On a driven wheel axle, something must hold a sprocket 7 mm away from a ball bearing and pass on the clamping force of the axle's end screw, about 25 kN. The axle is 25 mm in diameter there; the bearing's inner ring has a 30 mm bore and is 40 mm across, with the axle's 30 mm journal ending 0.5 mm inside its face, and the sprocket's hub is 41 mm across. Everything turns together, and 1,200 a year are needed.

A plain ring is enough: C45, turned, parted off the bar, faced to 7 mm and blackened.

The outside diameter is the real choice. At 36 mm the ring presses only on the bearing's inner ring, which ends at 40 mm, so it can't rub the seal or the outer ring. It still overlaps the 30 mm bore by 3 mm all round. Less its own chamfer and the bearing's, which is about 1 mm, that contact is about 180 mm², so 25 kN gives about 140 MPa, well within what C45 bears.

The bore is 25.1 mm, which slips over the axle without a fit to grind. Since the journal ends inside the bearing, the spacer meets the ring and not the axle's step. All edges are chamfered 0.3 mm so that no burr tilts it.

The model, in build123d:

```python
"""Aisle spacer."""

from functools import cache
from build123d import *

EDGE = 0.5  # lead-in chamfer of turned pieces
PILOT_PLAY = 0.1
SHAFT_D = 25
AISLE_SHOULDER = 36
SPACER_L = 7


def stepped(start, outside, inside=(), edge=EDGE):
    """Half section of a turned piece from z = start: (diameter, z of its end) outside and inside, outer corners chamfered."""
    def run(steps):
        ends = [start, *(z for _, z in steps)]
        return [Vector(d / 2, z) for (d, end), begin in zip(steps, ends) for z in (begin, end)]
    corners = run(outside) + run(inside or [(0, outside[-1][1])])[::-1]
    points = []
    for a, b, c in zip(corners[-1:] + corners, corners, corners[1:] + corners[:1]):
        size = min(edge, (b - a).length / 2.5, (c - b).length / 2.5)
        if size >= 0.25 and b.X and (b - a).cross(c - b).Z > 0:
            points += [b + (a - b).normalized() * size, b + (c - b).normalized() * size]
        else:
            points.append(b)
    return section_of(points)


def section_of(points):
    """A half section (r, z), ready to be revolved about Z."""
    with BuildSketch(mode=Mode.PRIVATE) as sketch:
        Polygon(*points, align=None)
    return Plane.XZ * sketch.sketch_local


def ring(bore, outside, length, edge=0.3):
    with BuildPart() as part:
        revolve(stepped(0, [(outside, length)], [(bore, length)], edge), Axis.Z)
    return part.part


@cache
def make_aisle_spacer():
    return ring(SHAFT_D + PILOT_PLAY, AISLE_SHOULDER, SPACER_L)


result = make_aisle_spacer()
```
